People lift our 3.4 kg robot by one point on its back, and an overhead tether catches it there when it stumbles. Please design that point. It stands on the flat deck of the torso, at the rear.

Take as datum the deck's surface, midway between two 3.2 mm holes that lie 44 mm apart across the robot; captive M3 nuts sit below them. A cover 8 mm high begins 5 mm ahead of the line of holes, and the deck ends 6.5 mm behind it. The head's underside is 39 mm above the deck, and its rear corners dip when it looks up, so stay low. It turns 150 degrees to either side and tips 35 up and 80 down, about a neck 62 mm ahead of the holes, with the pitch axis 28 mm above the deck.

The hook is up to 10 mm thick. A hanging robot pulls with 33 N and a catch with 100 N, leaning up to 14 degrees to the rear. Indoor use, 60 a year.

A closed loop holds a hook whichever way the robot swings. An opening 17 mm wide and 13.5 high passes the 10 mm hook, and the loop ends 21 mm above the deck, well under the level head. Over the cover only 8.5 mm stay free below the crown, so the hook's bend must rise there; a straight 10 mm bar would not pass.

Over the neck's full range, though, the loop stands in the way of a turned head. At 35 degrees up and about 35 to the side, a rear corner of the head runs some 5 mm into it; turned 150 and looking 80 down, the face does so too. Even the lowest loop that passes the hook, 17.5 mm high, would be struck. I therefore ask the neck's designer to cut its limits to 20 degrees up, and to 55 down once the head is turned past 110; that leaves about 5 mm to the empty loop. A hook or tether rises higher: when even the level head turns, its rear corners reach 66 mm from the neck, and so pass right over the loop. While the robot is hooked on, the head must therefore look straight ahead and not up; an upright 10 mm hook over the middle of the bar then stands 64 - 5 - 51 = 8 mm behind it. For that I ask the same designer for a tether setting, which holds the turn at 0 and the tip between level and 80 down. All these limits belong in the neck's control, and the handle is fitted only once they are set there.

The bar is 4.5 mm wide and 4 thick. As a free ring, 100 N bends its crown with 100 × 10.75 / π = 340 N mm; the chamfered section has 11.3 mm³, so it bears 30 MPa. PLA bears about 45 along its layers and much less across them. I therefore print the loop lying flat, with every layer running round it. For that its rear face is flush with the foot's, and both lie on the bed.

The legs flare into the foot with a 6 mm radius, where the rearward pull bends them most. The foot is 52 mm long, 8 wide and 3 thick, which fits between cover and deck edge, and has a 3.2 mm hole over each nut.

The part in CadQuery (millimetres):

```python
"""Handle. A slim loop for hook or tether, whose legs flare into a flat foot. Its rear face is flush with the foot's."""

import math

import cadquery as cq

WALL = 3  # thickness of the foot, under the screw heads
GAP = 0.5  # the loop's root is sunk this far below the foot's top
HANDLE_R = 13
HANDLE_Z = 8
HANDLE_T = (4, 8)
HANDLE_SCREWS = (-22, 22)
HANDLE_HOLE = 3.2
HANDLE_BAR, HANDLE_ROOT = 4.5, 6  # the loop's width, and the radius with which its legs flare into the foot

span, (thin, thick) = HANDLE_SCREWS[1], HANDLE_T
reach, root = span + 4, WALL - GAP
inner_r = HANDLE_R - HANDLE_BAR

# half widths of the loop and of its window, at the root
outer = math.sqrt(HANDLE_R**2 - (HANDLE_Z - root) ** 2)
inner = math.sqrt(inner_r**2 - (HANDLE_Z - root) ** 2)

loop = (
    cq.Workplane("YZ", origin=(-thick / 2, 0, 0))
    .moveTo(-span, 0)
    .lineTo(span, 0)
    .lineTo(span, root)
    .lineTo(outer, root)
    .threePointArc((0, HANDLE_Z + HANDLE_R), (-outer, root))
    .lineTo(-span, root)
    .close()
    .moveTo(inner, root)
    .threePointArc((0, HANDLE_Z + inner_r), (-inner, root))
    .close()
    .extrude(thin)
    .edges("|X")
    .filter(lambda e: abs(abs(e.Center().y) - outer) < 0.01)
    .fillet(HANDLE_ROOT)
    .faces("<X or >X")
    .edges()
    .chamfer(0.8)
)

foot = (
    cq.Workplane("XY")
    .box(thick, 2 * reach, WALL, centered=(True, True, False))
    .edges("|X")
    .fillet(1)
)

result = (
    foot.union(loop)
    .faces("<Z")
    .workplane(origin=(0, 0, 0))
    .pushPoints([(0, y) for y in HANDLE_SCREWS])
    .hole(HANDLE_HOLE)
)
```
